This piece bolts a servo motor to its gearbox and carries the front bearing. Datum: mounting face, z = 0, shaft pointing to +z.

1. Gearbox side: 130 mm square, pilot 110 j6 and 4 mm high, four 9 mm holes on a 145 mm circle at 45°, M8 bolts with 16 mm washers from behind, 12 mm behind the face.
2. Bearing 62 mm across, from z = -15 to -31. Its outer ring is 5 mm wide radially; the inner must run free. Load 1,180 N across, 390 N forward.
3. A plate behind the bearing is held by four M4 screws on a 75 mm circle, at 0° and every 90°. The bearing must stand 0.15 mm proud of its seats.
4. Housing: face at z = -26, bore 120 H7; its mouth, 123.2 mm across and 2.9 mm deep, takes an O-ring 120 x 2. Four M5 screws on a 135 mm circle from 31.5°, heads sunk; a 6 mm dowel at -31.5°, 6 mm proud.
5. Shaft 29.9 mm, with a circlip against the bearing's front, 1.5 mm thick and sweeping 39 mm; room for an optional 48 mm lip seal.

Yearly need: 6,000.

A380 die casting gives the ribs and pockets at this volume; turning and drilling then finish the faces, fits and holes. Stock on those faces is 0.5 mm.

The bearing seat and the 119.99 mm spigot are turned from the rear, so the bearing sits true to the housing. The seat ends at z = -30.85, which leaves the bearing 0.15 mm proud. Its forward load goes into a shoulder outside 54 mm, clear of the inner ring. Cored pockets reduce this shoulder to eight lands and a narrow rim.

A solid flange would be far too thick for a die casting. The front is cored between hub and pilot down to a 4 mm web with eight ribs. The 12 mm corners are cored from behind to 6 mm, except for the rim and a 16 mm pad under each washer, tied in by two ribs.

M5 heads sit in counterbores 6 mm deep, 1 mm below the face. The dowel only clocks, so its hole is 6.2 mm and leaves the centring to the spigot. The seal recess is 7 mm deep, and the shaft passes a 31 mm hole.

The model, in CadQuery:

```python
"""Front flange."""

import math
import cadquery as cq

SIDE = 130
NOTCH = 42.5  # from the middle to the wall of a corner notch
NOTCH_R = 9
EDGE_R = 1
BORE = 120  # the housing's, which seats the spigot
SPIGOT_D = BORE - 0.01  # H7/h6, drawn at the middle of its band
SPIGOT_L = 7
SPIGOT_BORE = 116
TIE_PCD = 135
TIE_ANGLE = 31.5
TIE_HOLE = 5.5
DOWEL_HOLE = 6.2  # clear, as the spigot centres the flange; the housing's hole is reamed H7
DOWEL_DEPTH = 7
DOWEL_ANGLE = -TIE_ANGLE
LOBE_WALL, LOBE_TIP, LOBE_FLOOR = 2.5, 14, -5  # pockets between the flange's spigot and its outline
LOBE_END, SHORT_LOBE = NOTCH - LOBE_WALL, 28.5
CORNER_CORE = (63.5, -36.8, 4)  # cored beyond a short pocket: radius, angle, diameter
LEAD = 0.5  # lead-in chamfer
EDGE_BREAK = 0.3  # on cut edges that a hand meets
STOCK = 0.5  # on the machined faces of a casting
PITCH = {3: 0.5, 4: 0.7, 5: 0.8, 8: 1.25}
PLATE_T = 12
PLATE_R = 13
FLANGE_L = 26
FLANGE_DRAFT = 1
MOUNT_PCD = 145
MOUNT_HOLE = 9
PILOT_D = 110
PILOT_H = 4
PILOT_BORE = 103
HUB_D = 67
HUB_FACE = -1
RIBS = 8
RIB_W = 3
POCKET_FLOOR = -8.5
WEB_BACK = -12.5
EAR_POCKET = (2.2, -6, 16)  # the die cores the 12 mm ears from behind: rim, floor, pad for an ISO 7089 M8 washer
EAR_SLOT = (7.5, 2.1, 20)  # cored between the two ribs that tie the pad to the neck: radius, width, half angle
HUB_POCKETS = (28.3, 4, 32, -4.5)  # cored between the bearing's shoulders: radius, width, angle, floor
WEB_GROOVE = (106, -3.5)  # cored behind the pilot: inner diameter and floor
SEAL_D = 48  # recess for the optional lip seal
SEAL_FLOOR = -8
SEAL_CHAMFER = 2.5
SHAFT_HOLE = 31
TIE_HEAD_D = 10
TIE_HEAD_DEPTH = 6
RELIEF_D = 54  # clears the circlip and the inner ring
RELIEF_FLOOR = -12
INNER_HUB_D = 70
FRONT_BEARING = (30, 62, 16, 40)
FRONT_BEARING_Z = -31  # its rear face
KEEPER_NIP = 0.15  # the bearing stands so far proud, and the screws spring the keeper, the plate behind it, down onto its bosses
KEEPER_FACE = FRONT_BEARING_Z + KEEPER_NIP
KEEPER_PCD = 75
KEEPER_THREAD = 10
BOSS_D = 11


def polar(r, angle):
    return r * math.cos(math.radians(angle)), r * math.sin(math.radians(angle))


def slope(length, angle):
    return length * math.tan(math.radians(angle))


TIES = [polar(TIE_PCD / 2, TIE_ANGLE + 90 * k) for k in range(4)]
DOWEL_AT = polar(TIE_PCD / 2, DOWEL_ANGLE)
MOUNTS = [polar(MOUNT_PCD / 2, 45 + 90 * k) for k in range(4)]
KEEPER_SCREWS = [polar(KEEPER_PCD / 2, 90 * k) for k in range(4)]
FRONT_SEAT = FRONT_BEARING_Z + FRONT_BEARING[2]


def turned(*points):
    """A section revolved about z, from (diameter, z) corners."""
    return cq.Workplane("XZ").polyline([(d / 2, z) for d, z in points]).close().revolve(360, (0, 0, 0), (0, 1, 0))


def core_pin(d, start, end, draft, tip=0):
    """A cone along z that is d across at start and narrows toward end, where its edge may be rounded."""
    pin = turned((0, start), (d, start), (d - 2 * slope(abs(end - start), draft), end), (0, end))
    if tip:
        pin = pin.edges("%CIRCLE and >Z" if end > start else "%CIRCLE and <Z").fillet(tip)
    return pin


def core_block(profile, end, draft, tip=1):
    """The same from any flat outline."""
    depth = end - profile.plane.origin.z
    block = profile.extrude(depth, taper=draft)
    return block.faces(">Z" if depth > 0 else "<Z").edges().fillet(tip)


def arc_slot(z, r, width, half_angle):
    """The outline of a slot along an arc about z, with its middle on the x axis."""
    inner, outer = r - width / 2, r + width / 2
    return (
        cq.Workplane("XY", origin=(0, 0, z))
        .moveTo(*polar(outer, -half_angle))
        .threePointArc((outer, 0), polar(outer, half_angle))
        .tangentArcPoint(polar(inner, half_angle), relative=False)
        .threePointArc((inner, 0), polar(inner, -half_angle))
        .tangentArcPoint(polar(outer, -half_angle), relative=False)
        .close()
        .val()
    )


def core_slot(r, width, half_angle, start, end, draft, tip):
    """A curved slot that rises from start and narrows toward end, where its edge is rounded."""
    end_width = width - 2 * slope(end - start, draft)
    slot = cq.Solid.makeLoft([arc_slot(start, r, width, half_angle), arc_slot(end, r, end_width, half_angle)], True)
    return cq.Workplane(obj=slot).faces(">Z").edges().fillet(tip)


def drilled(d, depth):
    """A blind hole down from z = 0 with its lead-in and the drill's point."""
    return turned((0, 0), (d + 0.6, 0), (d, -0.3), (d, -depth), (0, -depth - slope(d / 2, 20)))


def tapped(d, depth):
    """A blind thread down from z = 0, drilled three pitches deeper."""
    core, floor = round(d - PITCH[d], 1), depth + 3 * PITCH[d]
    return turned((0, 0), (d, 0), (d, -depth), (core, -depth), (core, -floor), (0, -floor - slope(core / 2, 20)))


def at(points, core):
    """A copy of the core at each point."""
    return cq.Workplane("XY").pushPoints(points).eachpoint(lambda spot: core.val().moved(spot))


def around(core, count=4, r=0, start=0, angle=360):
    """Copies of the core turned about z."""
    return cq.Workplane("XY").polarArray(r, start, angle, count).eachpoint(lambda spot: core.val().moved(spot))


def from_behind(points, z, core):
    return at(points, core.rotate((0, 0, 0), (1, 0, 0), 180).translate((0, 0, z)))


def outline(inset=0):
    """The body's section: a square with its corners notched for the mounting bolts."""
    side, notch = SIDE - 2 * inset, 2 * (SIDE / 2 - NOTCH + inset)
    inner = cq.selectors.BoxSelector((-NOTCH - 1, -NOTCH - 1, -1), (NOTCH + 1, NOTCH + 1, 1))
    return (
        cq.Sketch()
        .rect(side, side)
        .rarray(SIDE, SIDE, 2, 2)
        .rect(notch, notch, mode="s")
        .reset()
        .vertices(inner)
        .fillet(NOTCH_R + inset)
        .reset()
        .vertices(">X or <X or >Y or <Y")
        .fillet(EDGE_R - inset)
        .reset()
    )


def lobe(z, y):
    """The pocket between a spigot and the outline, from its tip to y below the x axis."""
    x, r, tip = SIDE / 2 - LOBE_WALL, BORE / 2 + 1, LOBE_TIP
    ends = (math.sqrt(r * r - y * y), -y), (math.sqrt(r * r - tip * tip), -tip)
    middle = polar(r, -math.degrees(math.asin(y / r) + math.asin(tip / r)) / 2)
    pocket = (
        cq.Sketch()
        .segment(ends[0], (x, -y))
        .segment((x, -y), (x, -tip))
        .segment((x, -tip), ends[1])
        .arc(ends[1], middle, ends[0])
        .assemble()
        .vertices()
        .fillet(1.3)
        .reset()
    )
    return cq.Workplane("XY", origin=(0, 0, z)).placeSketch(pocket)


def ear_pocket():
    """Behind the mounting hole between x and y, round the bolt's pad from the notch to the rim."""
    rim, _, bolt_pad = EAR_POCKET
    near, far, middle = NOTCH + 0.1, SIDE / 2 - rim, MOUNTS[0][0]
    pad_r, corner_r, side_r, end_r = bolt_pad / 2, PLATE_R - rim, 2.5, 1.3
    # Centre of the round end between the notch's side and the pad, and where it meets the pad
    u = near + end_r
    v = middle + math.sqrt((pad_r + end_r) ** 2 - (middle - u) ** 2)
    share = pad_r / (pad_r + end_r)
    pad_u, pad_v = middle + share * (u - middle), middle + share * (v - middle)
    pad_top = middle + pad_r * math.sqrt(0.5)
    return (
        cq.Workplane("XY", origin=(0, 0, -PLATE_T))
        .moveTo(v, near)
        .lineTo(far - side_r, near)
        .tangentArcPoint((far, near + side_r), relative=False)
        .lineTo(far, far - corner_r)
        .tangentArcPoint((far - corner_r, far), relative=False)
        .lineTo(near + side_r, far)
        .tangentArcPoint((near, far - side_r), relative=False)
        .lineTo(near, v)
        .tangentArcPoint((pad_u, pad_v), relative=False)
        .threePointArc((pad_top, pad_top), (pad_v, pad_u))
        .tangentArcPoint((v, near), relative=False)
        .close()
    )


def spigot_cut(face, way, d=SPIGOT_D, length=SPIGOT_L):
    """What the lathe takes off round a spigot: the joint face, the fit, its lead-in and its end."""
    corners = [(2 * SIDE, 0), (d, 0), (d, length - LEAD), (d - 2 * LEAD, length), (0, length), (0, length + 1), (2 * SIDE, length + 1)]
    return turned(*[(size, face + way * z) for size, z in corners])


def flange_casting():
    """The front flange as it leaves the die, which parts behind the plate."""
    joint, hub_end, spigot_end = -FLANGE_L - STOCK, KEEPER_FACE - STOCK, -FLANGE_L - SPIGOT_L - STOCK
    pockets = (
        cq.Sketch()
        .circle(PILOT_BORE / 2 - 2 * STOCK)
        .circle(HUB_D / 2, mode="s")
        .parray(PILOT_BORE / 4, 0, 360, RIBS)
        .rect(PILOT_BORE / 2, RIB_W, mode="s")
        .reset()
        .vertices()
        .fillet(2.5)
        .reset()
    )
    (groove_d, groove_z), (_, ear_floor, _), (hub_r, hub_w, hub_angle, hub_floor) = WEB_GROOVE, EAR_POCKET, HUB_POCKETS
    hub_pocket = core_slot(hub_r, hub_w - 0.4, hub_angle / 2 - 4, FRONT_SEAT - STOCK, hub_floor, 3, 0.8)
    inside = turned(
        (SPIGOT_BORE, spigot_end), (SPIGOT_BORE - 1.6, groove_z), (groove_d + 1, groove_z),
        (groove_d, WEB_BACK), (INNER_HUB_D + 1.5, WEB_BACK), (INNER_HUB_D, spigot_end),
    ).edges("%CIRCLE and (not <Z)").fillet(1.2)

    plate = (
        cq.Workplane("XY", origin=(0, 0, -PLATE_T))
        .placeSketch(cq.Sketch().rect(SIDE, SIDE).vertices().fillet(PLATE_R).reset())
        .extrude(PLATE_T + STOCK, taper=FLANGE_DRAFT)
    )
    neck_l = -PLATE_T - joint
    neck_end = outline(slope(neck_l, FLANGE_DRAFT)).moved(cq.Location(cq.Vector(0, 0, -neck_l)))
    neck = cq.Workplane("XY", origin=(0, 0, -PLATE_T)).placeSketch(outline(), neck_end).loft()
    flange = (
        cq.Workplane("XY")
        .union(plate)
        .union(neck)
        .union(core_pin(PILOT_D + 3 * STOCK, 0, PILOT_H + STOCK, 2))
        .union(core_pin(BORE + 3 * STOCK, -FLANGE_L, spigot_end, 2))
        .cut(core_pin(INNER_HUB_D + 1, spigot_end, hub_end, 0))  # the hub ends short of the spigot
        .cut(core_pin(PILOT_BORE - STOCK, PILOT_H + STOCK, HUB_FACE + STOCK, 4))
        .cut(core_block(cq.Workplane("XY", origin=(0, 0, HUB_FACE + STOCK)).placeSketch(pockets), POCKET_FLOOR, 4, 1.2))
        .union(around(core_pin(10, POCKET_FLOOR - 1, HUB_FACE + STOCK, 4), r=HUB_D / 2 - 1))  # swellings on four of the ribs
        .cut(core_pin(SEAL_D - STOCK, HUB_FACE + STOCK, SEAL_FLOOR + STOCK, 4, 0.8))
        .cut(core_pin(SHAFT_HOLE - STOCK, SEAL_FLOOR + STOCK, RELIEF_FLOOR, 5))
    )
    # Inside: the bearing hub and the keeper's bosses
    flange = (
        flange.cut(inside)
        .union(at(KEEPER_SCREWS, core_pin(BOSS_D - 1, WEB_BACK, hub_end, 2)))
        .cut(at(KEEPER_SCREWS, core_pin(3.2, hub_end, hub_end + 9, 2.2)))
        .cut(core_pin(FRONT_BEARING[1] - STOCK, hub_end, FRONT_SEAT - STOCK, 2))
        .cut(core_pin(RELIEF_D, FRONT_SEAT - STOCK, RELIEF_FLOOR, 5, 1))
        .cut(around(hub_pocket, RIBS))
    )
    # Pockets in the neck, short where a tie screw or the dowel passes through solid metal
    whole, short = [core_block(lobe(joint, y), LOBE_FLOOR, 1.5, 0.5) for y in (LOBE_END, SHORT_LOBE)]
    corner = core_pin(CORNER_CORE[2], joint, -7.5, 1.5).translate((*polar(*CORNER_CORE[:2]), 0))
    for core in (short, corner):
        flange = flange.cut(core).cut(around(core.mirror("XZ")))
    ear_slot = core_slot(*EAR_SLOT, -PLATE_T, ear_floor, 3, 0.6)
    ear_slot = ear_slot.rotate((0, 0, 0), (0, 0, 1), 225).translate((*MOUNTS[0], 0))
    flange = (
        flange.cut(around(core_block(ear_pocket(), ear_floor, 3, 0.6)))
        .cut(around(ear_slot))
        .cut(around(whole, 3, start=90, angle=180))
    )
    # Cored leads of the holes
    return (
        flange.cut(at(MOUNTS, core_pin(MOUNT_HOLE - STOCK, STOCK, -PLATE_T, 2.5)))
        .cut(at(TIES, core_pin(TIE_HEAD_D - STOCK, STOCK, STOCK - TIE_HEAD_DEPTH, 3.5)))
        .cut(at(TIES, core_pin(TIE_HOLE - STOCK / 2, joint, -TIE_HEAD_DEPTH - 1, 1.5)))
        .cut(at([DOWEL_AT], core_pin(DOWEL_HOLE - 0.6, joint, -7, 2)))
    )


def hand_edge(edge):
    """The mounting face's outline and holes, and the mounting holes behind."""
    z = edge.Center().z
    if abs(z) < 0.01:
        return edge.startPoint().Length > PILOT_D / 2 + 1
    return abs(z + PLATE_T) < 0.01 and edge.geomType() == "CIRCLE" and math.isclose(edge.radius(), MOUNT_HOLE / 2, abs_tol=1e-6)


bearing_d = FRONT_BEARING[1]
# Mounting face, pilot, hub face and seal recess
flange = flange_casting().cut(turned(
    (2 * SIDE, 0), (PILOT_D, 0), (PILOT_D, PILOT_H - LEAD), (PILOT_D - 2 * LEAD, PILOT_H),
    (PILOT_BORE + 2 * EDGE_BREAK, PILOT_H), (PILOT_BORE, PILOT_H - EDGE_BREAK), (PILOT_BORE, HUB_FACE),
    (SEAL_D + 2 * SEAL_CHAMFER, HUB_FACE), (SEAL_D, HUB_FACE - SEAL_CHAMFER / 2), (SEAL_D, SEAL_FLOOR), (SHAFT_HOLE, SEAL_FLOOR),
    (SHAFT_HOLE, RELIEF_FLOOR - 1), (0, RELIEF_FLOOR - 1), (0, PILOT_H + 1), (2 * SIDE, PILOT_H + 1)))
flange = flange.cut(spigot_cut(-FLANGE_L, -1))
# Seat of the 6206 bearing, H7, and the keeper's face
flange = flange.cut(turned(
    (0, FRONT_SEAT), (bearing_d, FRONT_SEAT), (bearing_d, KEEPER_FACE + LEAD), (bearing_d + 2 * LEAD, KEEPER_FACE),
    (KEEPER_PCD + 2 * BOSS_D, KEEPER_FACE), (KEEPER_PCD + 2 * BOSS_D, KEEPER_FACE - 1), (0, KEEPER_FACE - 1)))
flange = (
    flange.pushPoints(MOUNTS)
    .hole(MOUNT_HOLE)
    .pushPoints(TIES)
    .cboreHole(TIE_HOLE, TIE_HEAD_D, TIE_HEAD_DEPTH)
    .cut(from_behind(KEEPER_SCREWS, KEEPER_FACE, tapped(4, KEEPER_THREAD)))
    .cut(from_behind([DOWEL_AT], -FLANGE_L, drilled(DOWEL_HOLE, DOWEL_DEPTH)))
)
# Broken edges: the mounting face's outline and holes, and the mounting holes behind
flange = flange.edges().filter(hand_edge).chamfer(EDGE_BREAK)

result = flange
```
